The last gear of a rudder servo turns ±90°, with stops at ±95°, and gives 0.22 N·m at stall. Heights run from its underside: an 8-tooth steel pinion (module 0.3, 20°, shift +0.53) at 6.0 mm centres drives it between -0.25 and 3.15; a 5 × 8 × 2 mm ball bearing, inner ring 5.9 mm across, sits from 4.6 to 6.6; and a splined shaft seats its shoulder at 7.5 with a 3.2 × 2.7 mm knurled shank below. From beneath comes a potentiometer's 1.4 mm shaft with a flat 0.45 mm off centre from 2.2 to 3.6, which it must turn without slack while bending loads pass between them. Opposite the flat it holds a stop pin with a knurled 1 × 1.9 mm shank and a 1.4 mm square head, which starts 3.8 mm from the axis; from 3.2 to 4.6 the cover leaves 4.05 mm radius free, and from 6.7 to 7.4 its hole is 5.2 mm wide. 40,000 a year, greased.

Teeth, stop pin and potentiometer's flat must keep their angles to each other, so gear, hub and bearing journal are one piece.

The centres call for 32 teeth, shifted by -0.53. At stall they carry 0.22 / 0.0048 = 46 N, so the face is 3 mm wide. The blank is upset from C260 wire, which hardens the brass where the teeth are then hobbed. Flank pressure at stall is still high and needs a test.

The hub is 7.6 mm wide and clears the cover by 0.25 mm. A 5.7 mm shoulder on it touches only the bearing's inner ring. The journal is 4.98 mm, so the bearing slips over it.

From below, a round socket 2.6 mm deep takes the bending of the potentiometer's shaft; the D-hole above it only turns the shaft. With its flat 0.45 mm off centre, like the shaft's, the hole would measure 0.45 + 0.705 = 1.155 mm from flat to back and the shaft 1.15 mm, so the shaft could turn about 0.5° either way. The hole's flat therefore lies 0.445 mm off centre, so that hole and shaft both measure 1.15 mm, and is sized on the bought shafts until the gear goes on by hand without shake. Each 0.001 mm left over lets the shaft turn 0.1° either way, and a press would push the potentiometer out of its seat. The shank has a reamed seat at the top. A 0.95 mm radial hole takes the stop pin, placed so that its square head lies on the gear's face.

The part in CadQuery (millimetres):

```python
"""Output gear. Gear, hub and journal in one piece, so that stop pin, potentiometer's flat and teeth keep their angles."""

import math
import cadquery as cq

HEIGHT = 28.4
SEAM_Z = 15.1
WELL_DEPTH = 0.3
WELL_Z = SEAM_Z - WELL_DEPTH
MODULE = 0.3
WHEEL = (MODULE, 32, -0.53, 9.9)
PRESSURE_ANGLE, BACKLASH = 20, 0.015
FIRST_B = 0.6
SECOND_B = 0.6
THIRD_B = 1.25
OUTPUT_B = 3
BREAK = 0.1
DECK_GAP = 0.2
WHEEL_GAP = 0.25
FIRST_Z = WELL_Z + DECK_GAP
SECOND_Z = FIRST_Z + FIRST_B + WHEEL_GAP
THIRD_Z = SECOND_Z + SECOND_B + WHEEL_GAP
OUTPUT_Z = THIRD_Z + THIRD_B + WHEEL_GAP
OUTPUT_L = HEIGHT - OUTPUT_Z
BEARING_BORE = 5
BEARING_Z = 22.8
JOURNAL_PLAY = 0.02  # the shank's press takes half of it
HUB_D, HUB_H, SHOULDER_D, SHOULDER_H = 7.6, 4.5, 5.7, BEARING_Z - OUTPUT_Z
SPLINE_L = 2.2
NECK_L = 0.5
SPLINE_CHAMFER = 0.2
JOURNAL_H = OUTPUT_L - SPLINE_L - NECK_L
SHANK_D = 3.2
SHANK_L = 2.7
REAM_ROOM = 0.6
SOCKET_L = 2.6
SOCKET_PLAY = 0.01
STOP_HOLE_D = 0.95
STOP_HOLE_L = 2.1
STOP_HEAD = 1.4
STOP_H = OUTPUT_B + STOP_HEAD / 2
POT_SHAFT_D, POT_FLAT = 1.4, 0.45


def polar(radius, angle):
    return radius * math.cos(angle), radius * math.sin(angle)


def tip_d(gear):
    return gear[3]


def root_d(gear):
    module, teeth, shift, _ = gear
    return module * (teeth - 2.5 + 2 * shift)


def half_tooth(gear, radius, pressure_angle=PRESSURE_ANGLE, backlash=BACKLASH):
    """Half the angle that an involute tooth takes up at that radius, in radians."""
    module, teeth, shift, _ = gear
    alpha = math.radians(pressure_angle)
    roll = math.acos(min(module * teeth / 2 * math.cos(alpha) / radius, 1))
    thickness = module * (math.pi / 2 + 2 * shift * math.tan(alpha)) - backlash
    return thickness / (module * teeth) + math.tan(alpha) - alpha - math.tan(roll) + roll


def toothed(gear, outside_d, pressure_angle=PRESSURE_ANGLE, backlash=BACKLASH):
    """The section of a spur gear or spline, with a tooth on +x."""
    module, teeth, *_ = gear
    root, tip = root_d(gear) / 2, outside_d / 2
    foot = max(root, module * teeth / 2 * math.cos(math.radians(pressure_angle)))
    radii = [foot + (tip - foot) * k for k in (0, 0.15, 0.4, 0.7, 1)]
    if foot > root:
        radii[0] = root
    flank = [(r, half_tooth(gear, r, pressure_angle, backlash)) for r in radii]
    pitch = 2 * math.pi / teeth
    section = cq.Workplane("XY").moveTo(*polar(root, -flank[0][1]))
    for middle in (k * pitch for k in range(teeth)):
        rise = [polar(r, middle - half) for r, half in flank]
        fall = [polar(r, middle + half) for r, half in reversed(flank)]
        section = (
            section.spline(rise[1:], includeCurrent=True)
            .threePointArc(polar(tip, middle), fall[0])
            .spline(fall[1:], includeCurrent=True)
            .threePointArc(polar(root, middle + pitch / 2), polar(root, middle + pitch - flank[0][1]))
        )
    return section.close()


def keyed(d, flat):
    """The section of a shaft with one flat, which faces +x."""
    return cq.Sketch().circle(d / 2).push([(flat + d / 2, 0)]).rect(d, d, mode="s").reset()


HUB_PROFILE = [(HUB_D, OUTPUT_B), (HUB_D, HUB_H), (SHOULDER_D, HUB_H), (SHOULDER_D, SHOULDER_H), (BEARING_BORE - JOURNAL_PLAY, SHOULDER_H),
               (BEARING_BORE - JOURNAL_PLAY, JOURNAL_H - SPLINE_CHAMFER), (BEARING_BORE - JOURNAL_PLAY - 2 * SPLINE_CHAMFER, JOURNAL_H)]

hub = (
    cq.Workplane("XZ")
    .polyline([(0, OUTPUT_B), *[(d / 2, z) for d, z in HUB_PROFILE], (0, JOURNAL_H)])
    .close()
    .revolve(360, (0, 0), (0, 1))
)
gear = toothed(WHEEL, tip_d(WHEEL)).extrude(OUTPUT_B).union(hub)

# Reamed seat of the shaft's shank
gear = (
    gear.faces(">Z").workplane(origin=(0, 0, 0))
    .hole(SHANK_D - 2 * BREAK, SHANK_L + REAM_ROOM)
    .faces(">Z").workplane(origin=(0, 0, 0))
    .cskHole(SHANK_D, SHANK_D + 2 * SPLINE_CHAMFER, 90, SHANK_L + BREAK)
)

# A round socket takes the bending of the potentiometer's shaft; the D-hole above it only turns it, and its flat takes up the socket's play
gear = (
    gear.faces("<Z").workplane(origin=(0, 0, 0))
    .cskHole(POT_SHAFT_D + SOCKET_PLAY, POT_SHAFT_D + 2 * SPLINE_CHAMFER, 90, SOCKET_L)
)
d_hole = cq.Workplane("XY").placeSketch(keyed(POT_SHAFT_D + SOCKET_PLAY, POT_FLAT - SOCKET_PLAY / 2)).extrude(JOURNAL_H)
gear = gear.cut(d_hole)

# Hole of the stop pin
stop_hole = cq.Workplane("YZ", origin=(-HUB_D / 2, 0, STOP_H)).circle(STOP_HOLE_D / 2).extrude(STOP_HOLE_L)
result = gear.cut(stop_hole)
```
